Base of a lamination press tool, strapped to a bolster with a 600×80 opening under the strip line. Room: 750×400. Datum: centre of top face, x along the strip.

- Guide bushes, shank 58×47, flange 62: (187,±122.5), (−197,−122.5), (−187,122.5).
- Plates, 626×216: M8 screws, 11 deep, x −293/−197/−101/−1.5/39.5/124/212/293, y ±64; 10 m6 dowels, 24 deep, (−218,64), (−84,−64), (104,64), (231,−64).
- DIN 908 spring plugs ending 1 below top: M14×1.5, x −142/−84/−35/44.5/123.5/151, y ±31; M10×1, (235.5,±22.3), (297,±22.3), (268.5,0), (−273,±26), (−191,±26), (−129±18,0), (−129,±18).
- Falling through: slot scrap within 27.5 of (189,0), (83,0); 51 stacks (−235,0); 11 discs (242,0); 5 discs (268.5,±22.3); slit scrap (−23±18,0), (−23,±18).
- Passing: 26 ball cages, x −251.5/−56.5/74.5/260, y ±74; pilot-hole dirt, x 215.5 to −261.5 every 53, y ±22.3.

Load 192 kN; tool 150 kg, craned; ten yearly.

Ten a year, each full of accurate seats, points to milling from C45 plate. The block is roughed, stress-relieved, finished and ground before the seats are bored, so that they stay where they are put.

I make it 626 × 360 × 60 mm. With plates 216 wide, that leaves a 72 mm ledge on each side for bushes and clamps. Across the 80 mm opening, 192 kN gives 1.92 million N·mm. On the 384 mm left between the centre-line holes that is about 8 MPa.

The bush seats go right through at 58. The plugs enter from the sole, and their collars stop on counterbore floors, which fixes the springs' height. Dowel seats are 9.99 for a tight fit, with a 7 mm hole beneath each to knock the dowel out. Every scrap passage is wider than what falls through it. Four M16 threads in the long sides take lifting bolts.

CAD program (CadQuery, mm):

```python
"""Shoe. z = 0 is the sole; the top face, from whose centre the brief measures, is at z = 60."""

from math import radians, tan
import cadquery as cq


def pairs(xs, y):
    """Places on both sides of the strip."""
    return [(x, side * y) for x in xs for side in (-1, 1)]


PITCH = 53
PILOT_Y = 22.3
BLANK_X = -235
IDLE_X, LOCK_X, SPLIT_X, SLOT2_X, SLOT1_X, SHAFT_X = (BLANK_X + n * PITCH for n in (1, 2, 4, 6, 8, 9))
PIERCE_X = SHAFT_X + PITCH / 2
PILOTS = pairs([PIERCE_X - n * PITCH for n in range(11)], PILOT_Y)
DIMPLE_R = 18
DIMPLES = [(DIMPLE_R, 0), (0, DIMPLE_R), (-DIMPLE_R, 0), (0, -DIMPLE_R)]  # x, y
SPLIT_AT, LOCK_AT = ([(centre + x, y) for x, y in DIMPLES] for centre in (SPLIT_X, LOCK_X))
LENGTH, SHOE_W, SHOE_T, SHOE_CORNER, SHOE_EDGE = 626, 360, 60, 24, 2
EDGE_BREAK = 0.5  # on the shoe's lower edges and the mouths that take a finger
BACK_Z = SHOE_T
LEDGE_X, LEDGE_MID_X, LEDGE_Y, LEDGE_M = 283, 30, 152, 8
LEDGE_HOLES = pairs((-LEDGE_X, LEDGE_X), LEDGE_Y) + [(-LEDGE_MID_X, -LEDGE_Y), (LEDGE_MID_X, LEDGE_Y)]
EYE_X, EYE_Z, EYE_M = 254, 32, 16  # threads for lifting bolts in the long sides
EYE_THREAD, EYE_DRILL, SHOE_THREAD, SHOE_DRILL = 28, 35, 20, 25  # depths
TAP_DRILL = {4: 3.3, 8: 6.8, 16: 14}
SCREW_M = 8
SCREWS = pairs((-293, -197, -101, -1.5, 39.5, 124, 212, 293), 64)
DOWEL_D, DOWELS = 10, [(-218, 64), (-84, -64), (104, 64), (231, -64)]
DOWEL_SEAT = 24
KNOCK_OUT_D = 7
GRIP = -0.01
MAIN_X, MAIN_Y, MAIN_SHIFT = 187, 122.5, 10  # one post is shifted, so the halves mate only one way round
MAINS = pairs([MAIN_X], MAIN_Y) + [(-MAIN_X - MAIN_SHIFT, -MAIN_Y), (-MAIN_X, MAIN_Y)]
MAIN_SEAT_D = 58
INNERS = pairs((-251.5, -56.5, 74.5, 260), 74)
PILOT_DROP, PIERCE_DROP, SHAFT_DROP, POST_ROOM = (6, 7), (7, 8), (13, 15), (28, 30)  # passages in backing plate and shoe
SLOTS_DROP_D = 57
STACK_DROP_D = 54
LIFTER_Y = 31
LIFTERS = pairs((-142, -84, -35, 44.5, 123.5, 151), LIFTER_Y)
EXIT_RAIL_X, EXIT_PIN_X = -232, 41
PINS = pairs((235.5, 297), PILOT_Y) + [(PIERCE_X, 0)] + pairs((EXIT_RAIL_X - EXIT_PIN_X, EXIT_RAIL_X + EXIT_PIN_X), 26)
LIFTER_PLUG, PIN_PLUG = (14, 12, 19), (10, 8, 14)  # DIN 908: m, length, collar
PLUG_Z = BACK_Z - 1
PLUG_ROOM = 1


def tapped(m, thread, drill):
    """The room of a blind tapped hole, from z = 0 down."""
    r = TAP_DRILL[m] / 2
    return (
        cq.Workplane("XZ")
        .polyline([(0, 0), (0, -drill - r * tan(radians(20))), (r, -drill), (r, -thread), (m / 2, -thread), (m / 2, 0)])
        .close()
        .revolve(360, (0, 0, 0), (0, 1, 0))
    )


def mouth(d, up=1):
    """The room of the edge break on a hole, from z = 0 up, or down with up = -1."""
    return cq.Solid.makeCone(d / 2 + EDGE_BREAK, d / 2, EDGE_BREAK, cq.Vector(0, 0, 0), cq.Vector(0, 0, up))


def passages(layer):
    """Round holes for slugs, pilots and posts, as (diameter, places): layer 0 is the backing plates, 1 the shoe."""
    return [(PILOT_DROP[layer], PILOTS[2:] + SPLIT_AT), (PIERCE_DROP[layer], PILOTS[:2]),
            (SHAFT_DROP[layer], [(SHAFT_X, 0)]), (POST_ROOM[layer], INNERS)]


PLUGS = [(LIFTER_PLUG, LIFTERS), (PIN_PLUG, PINS + LOCK_AT)]
SHOE_HOLES = passages(1) + [(SLOTS_DROP_D, [(SLOT1_X, 0), (SLOT2_X, 0)]), (STACK_DROP_D, [(BLANK_X, 0)])]
SOLE_MOUTHS = [(d, places) for d, places in SHOE_HOLES if d > PIERCE_DROP[1]] + [(MAIN_SEAT_D, MAINS)]


def bores(d, places, depth):
    """Round rooms from the sole up."""
    return cq.Workplane("XY").pushPoints(places).circle(d / 2).extrude(depth)


shoe = (
    cq.Workplane("XY")
    .box(LENGTH, SHOE_W, SHOE_T, centered=(True, True, False))
    .edges("|Z").chamfer(SHOE_CORNER)
    .edges(">Z").chamfer(SHOE_EDGE)
    .edges("<Z").chamfer(EDGE_BREAK)
)

for d, places in SHOE_HOLES + [(MAIN_SEAT_D, MAINS), (KNOCK_OUT_D, DOWELS)]:
    shoe = shoe.cut(bores(d, places, SHOE_T))
for (m, length, collar), places in PLUGS:
    shoe = shoe.cut(bores(m, places, SHOE_T))
    shoe = shoe.cut(bores(collar + PLUG_ROOM, places, PLUG_Z - length))

for d, places in SOLE_MOUTHS + [(collar + PLUG_ROOM, places) for (m, length, collar), places in PLUGS]:
    for x, y in places:
        shoe = shoe.cut(cq.Workplane(obj=mouth(d).moved(cq.Location((x, y, 0)))))

shoe = shoe.cut(
    cq.Workplane("XY", origin=(0, 0, SHOE_T)).pushPoints(DOWELS).circle((DOWEL_D + GRIP) / 2).extrude(-DOWEL_SEAT)
)

for m, places in ((SCREW_M, SCREWS), (LEDGE_M, LEDGE_HOLES)):
    hole = tapped(m, SHOE_THREAD, SHOE_DRILL)
    for x, y in places:
        shoe = shoe.cut(hole.translate((x, y, SHOE_T)))

hole = tapped(EYE_M, EYE_THREAD, EYE_DRILL).union(cq.Workplane(obj=mouth(EYE_M, -1)))
for x, y in pairs((-EYE_X, EYE_X), SHOE_W / 2):
    turn = -90 if y > 0 else 90
    shoe = shoe.cut(hole.rotate((0, 0, 0), (1, 0, 0), turn).translate((x, y, EYE_Z)))

result = shoe
```
